The throwing head of a ball launcher splits along its middle plane, and this half carries the works. Positions are forward and up from the head's tilt axis, and left from the seam. A 50 mm wheel turns on the seam about (54, 43.5). Its motor, 27.7 mm across, reaches 45 left and hangs on a steel plate 10 left, with two 2.9 mm screws 42 mm apart, fore and aft. Each ball kicks the wheel upward with up to 34 N, 7 million times. Below the ball a sprung block slides 4 mm down from 21.5 under the axis. The head turns on a 48 mm nylon tube with a 55 mm flange, 23.1 to 25.5 forward; a lug on the flange, out to radius 31, must end the turning against 68 N. A 4 mm detent ball and its spring press on the tube 30.7 forward. The motor's lead comes in through the floor, in a grommet for a 5 mm hole on the seam, 72.6 forward. The other half closes with four 2.9 mm screws. 4,000 a year.

Everything goes in from the seam, so the shell is an ABS moulding whose ribs, bosses and slots all lie along one pull. The wall is 2.2 mm, with a bulge out to 48.5 mm over the motor.

The motor's two bosses are long and take every kick of the wheel. Each has a gusset above and below, about 1 mm thick at the plate and spreading to about 15 mm at the wall. I estimate 5 to 10 MPa, against a fatigue limit near 12 for ABS; that is to be tested.

The bore for the tube is 48.7 mm, which leaves damp nylon room to swell. A rib 2 mm thick spans from the front bearing to the rear wall and meets the tube's lug, so the 68 N goes into two walls.

Rails and a spring seat reach 8 and 5 mm past the seam. This half alone then holds the block and its spring while the head is being closed. A blind bore takes the detent's spring and ball.

The model, in CadQuery:

```python
"""Left shell."""

import math
import cadquery as cq

DRAFT = 0.6
PILOT = 2.3  # cored holes for ISO 7049 tapping screws, size 2.9
BARREL_D = 48
SPIN_BORE = BARREL_D + 0.7  # the shells turn on the nylon tube, and leave it room to swell in damp air
BARREL_Y, FLANGE_Y, FLANGE_R = (-5, -36), (-23.1, -25.5), 27.5
STOP_T = 2
STOP_RIB_R = FLANGE_R + 0.6
HEAD_BACK, HEAD_FRONT, HEAD_WALL, BULGE_X = -20, -86, 2.2, 48.5
WHEEL_Y = -54
WHEEL_Z = 43.5
HEAD_SCREWS = [(-29.5, 63), (-77, 64), (-34, -31), (-77, -31)]
MOTOR_X = -10
MOUNT_PITCH = 42
GUSSET = [(1, 5), (1.6, 21)]  # on the throw motor's bosses: thickness and reach, at the plate and beyond the shell's wall
BLOCK_Z = -21.5
BLOCK_H = 9
BLOCK_TRAVEL = 4
SEAT_Z = -37.9
LEDGE_Y, LEDGE_T, RAIL_END, SEAT_END = 12.8, 2, 8, 5  # rails and a seat reach past the seam, so the left shell alone holds block and spring
DETENT_Y = -30.7
DETENT_END = 33
MOUNT_SCREWS = [(WHEEL_Y + s * MOUNT_PITCH / 2, WHEEL_Z) for s in (-1, 1)]
LEAD_EXIT = (0, -72.6)


def tan(a):
    return math.tan(math.radians(a))


def level(axis, at):
    """The sketch plane square to an axis. Its coordinates are the other two axes, in the order x, y, z."""
    return {
        "x": cq.Workplane("YZ", origin=(at, 0, 0)),
        "y": cq.Workplane("XZ", origin=(0, at, 0)),
        "z": cq.Workplane("XY", origin=(0, 0, at)),
    }[axis]


def rect(u0, u1, v0, v1):
    return [(u0, v0), (u1, v0), (u1, v1), (u0, v1)]


def outline(plane, corners, inset=0):
    """A closed line through corners (u, v) or (u, v, radius), set in by inset."""
    points = [cq.Vector(c[0], c[1]) for c in corners]
    hand = math.copysign(1, sum(p.cross(q).z for p, q in zip(points, points[1:] + points[:1])))
    line = None
    for k, (c, p) in enumerate(zip(corners, points)):
        a = (p - points[k - 1]).normalized()
        b = (points[(k + 1) % len(points)] - p).normalized()
        p = p + cq.Vector(-(a + b).y, (a + b).x) * (hand * inset / (1 + a.dot(b)))
        r = max(c[2] - inset * math.copysign(1, a.cross(b).z * hand), 0.3) if len(c) > 2 else 0
        half = a.getAngle(b) / 2
        start = p - a * (r * math.tan(half))
        line = line.lineTo(start.x, start.y) if line else plane.moveTo(start.x, start.y)
        if r:
            mid = p + (b - a).normalized() * (r * (1 / math.cos(half) - 1))
            end = p + b * (r * math.tan(half))
            line = line.threePointArc((mid.x, mid.y), (end.x, end.y))
    return line.close().val()


def prism(axis, corners, a, b, inset=0, draft=DRAFT, far=None):
    """An outline at a, extruded to b with draft, or lofted to the outline far."""
    far_inset = inset if far else inset + abs(b - a) * tan(draft)
    wires = [outline(level(axis, a), corners, inset), outline(level(axis, b), far or corners, far_inset)]
    return cq.Workplane(obj=cq.Solid.makeLoft(wires, True))


def rods(axis, spots, d, a, b, draft=0):
    """Cylinders from a to b; with draft, cones."""
    solids = []
    for spot in spots:
        start = level(axis, a).plane.toWorldCoords(spot)
        way = level(axis, b).plane.toWorldCoords(spot) - start
        length = abs(b - a)
        if draft:
            solids.append(cq.Solid.makeCone(d / 2, d / 2 - length * tan(draft), length, start, way))
        else:
            solids.append(cq.Solid.makeCylinder(d / 2, length, start, way))
    return cq.Workplane().add(solids)


def pilots(axis, spots, mouth, end):
    """Cored holes for tapping screws."""
    return rods(axis, spots, PILOT + 0.08, mouth, end, draft=0.52)


def turned(profile):
    """Revolves a profile of (radius, place along the axis) about the y axis."""
    return cq.Workplane("YZ").polyline([(t, r) for r, t in profile]).close().revolve(360, (0, 0), (1, 0))


def head_skin(t):
    """The right half of the head, set in by t: the body, and the bulge that gives the motor room."""
    face = [(-5, 74.2), (23.5, 73.4, 8), (35.5, 2, 60), (34, -22, 14), (21, -39.6, 10), (-5, -40.4)]
    bulge = [(WHEEL_Y - 22, 2), (WHEEL_Y + 22, 2), (WHEEL_Y + 22, WHEEL_Z + 22, 21.9), (WHEEL_Y - 22, WHEEL_Z + 22, 21.9)]
    body = (
        prism("y", face, -10, -96, inset=t, draft=0)
        .intersect(prism("x", rect(HEAD_FRONT, HEAD_BACK, -50, 90), 0, 45, inset=t, draft=1.2))
        .edges()
        .filter(lambda e: e.positionAt(0.5).x > 1 and abs(e.tangentAt(0.5).y) < 0.5)
        .fillet(4.5 - t)
    )
    slope = [(0, -40), (5, -40), (BULGE_X + 6, 38), (BULGE_X + 6, 90), (0, 90)]
    hump = (
        prism("x", bulge, 15, BULGE_X - t, inset=t, draft=5)
        .faces(">X")
        .edges()
        .fillet(4.5 - t)
        .intersect(prism("y", slope, -10, -96, inset=t, draft=0))
    )
    return body.union(hump)


def gusset(y, z):
    """Braces a boss of the throw motor above and below, against the blow of each ball."""
    near, far = (rect(y - t / 2, y + t / 2, z - reach, z + reach) for t, reach in GUSSET)
    return prism("x", near, -MOTOR_X, 36, far=far)


def make_left_shell():
    """Built as the right shell, then mirrored, with the motor's seat, the detent and the spin's stop."""
    slot = rect(WHEEL_Y - 8.3, WHEEL_Y + 8.3, BLOCK_Z - BLOCK_H - BLOCK_TRAVEL, BLOCK_Z)
    guide = (
        prism("x", slot, 36, 12.4, inset=-2.1)
        .cut(prism("x", slot, 12.4, 36))
        .cut(prism("x", slot, 12.4, 13.3, inset=-0.8, draft=45))
    )
    ledge = BLOCK_Z - BLOCK_H + LEDGE_T + 0.4
    hook = [
        (LEDGE_Y - 1.4, ledge + 2),
        (LEDGE_Y + 2.1, ledge + 2),
        (LEDGE_Y + 2.1, -42),
        (LEDGE_Y + 0.45, -42),
        (LEDGE_Y + 0.45, ledge),
        (LEDGE_Y - 1.4, ledge),
    ]
    rails = [prism("x", [(WHEEL_Y + s * y, z) for y, z in hook], -RAIL_END, 36, draft=-DRAFT) for s in (-1, 1)]
    seat = rect(WHEEL_Y - 4.6, WHEEL_Y + 4.6, SEAT_Z - 2.3, SEAT_Z - 0.2)

    inside = prism("x", rect(FLANGE_Y[1] - 2.4, FLANGE_Y[1] - 0.3, -30, 30), 36, 0)  # the tube's front bearing
    inside.add(rods("x", HEAD_SCREWS, 6.6, 36, 0, DRAFT))
    inside.add(guide)
    for y, end in ((-6, 0), (0, 5.3), (6, 0)):  # round the block's spring
        inside.add(prism("x", rect(WHEEL_Y + y - 1, WHEEL_Y + y + 1, -42, SEAT_Z + 3), 36, end))
    for rail in rails:
        inside.add(rail)
    inside.add(rods("x", MOUNT_SCREWS, 7, 48, -MOTOR_X, DRAFT))
    for spot in MOUNT_SCREWS:
        inside.add(gusset(*spot))
    inside.add(rods("x", [(DETENT_Y, 0)], 7.8, 36, SPIN_BORE / 2 + 0.1, DRAFT))
    # the spin's stop, from the bearing to the rear wall
    inside.add(prism("x", rect(FLANGE_Y[1] - 1, HEAD_BACK, -STOP_T / 2, STOP_T / 2), STOP_RIB_R, 36, draft=-DRAFT))
    hollow = head_skin(HEAD_WALL).cut(inside, clean=False)

    ring = [
        (0, HEAD_FRONT + 2),
        (31, HEAD_FRONT + 2),
        (30.5, HEAD_FRONT - 0.6),
        (25.2, HEAD_FRONT - 1.2),
        (24.7, HEAD_FRONT - 4),
        (0, HEAD_FRONT - 5),
    ]
    other_half = cq.Workplane().box(40, 100, 80, centered=False).translate((-40, -100, -40))
    shell = (
        head_skin(0)
        .union(turned(ring))
        .union(turned([(0, HEAD_BACK - 2), (27.2, HEAD_BACK - 2), (26.7, HEAD_BACK + 5.5), (0, HEAD_BACK + 7)]))
        .cut(other_half.add(hollow))
        .cut(rods("y", [(0, 0)], SPIN_BORE, 0, BARREL_Y[1] - 1))
        .cut(rods("y", [(0, 0)], 44.6, -70, -100))
        .cut(rods("z", [LEAD_EXIT], 5, -45, -36))
        .union(rods("x", HEAD_SCREWS, 4.8, 0, -1.2, draft=3))
    )

    lead_in = [
        (0, SEAT_Z + 1.1),
        (0, 0),
        (-RAIL_END, 0),
        (-RAIL_END, ledge + 1),
        (3 - RAIL_END, ledge - 1.5),
        (3 - RAIL_END, SEAT_Z + 1.2),
    ]
    for rail in rails:
        shell = shell.union(rail.intersect(prism("y", lead_in, 0, HEAD_FRONT, draft=0)))

    return (
        shell.union(prism("x", seat, 0, -SEAT_END))
        .cut(pilots("x", HEAD_SCREWS, -1.2, 21.5))
        .cut(pilots("x", MOUNT_SCREWS, -MOTOR_X, 17 - MOTOR_X))
        .cut(rods("x", [(DETENT_Y, 0)], 4.3, BARREL_D / 2 - 1, DETENT_END, draft=0.52))
        .mirror("YZ")
    )


result = make_left_shell()
```
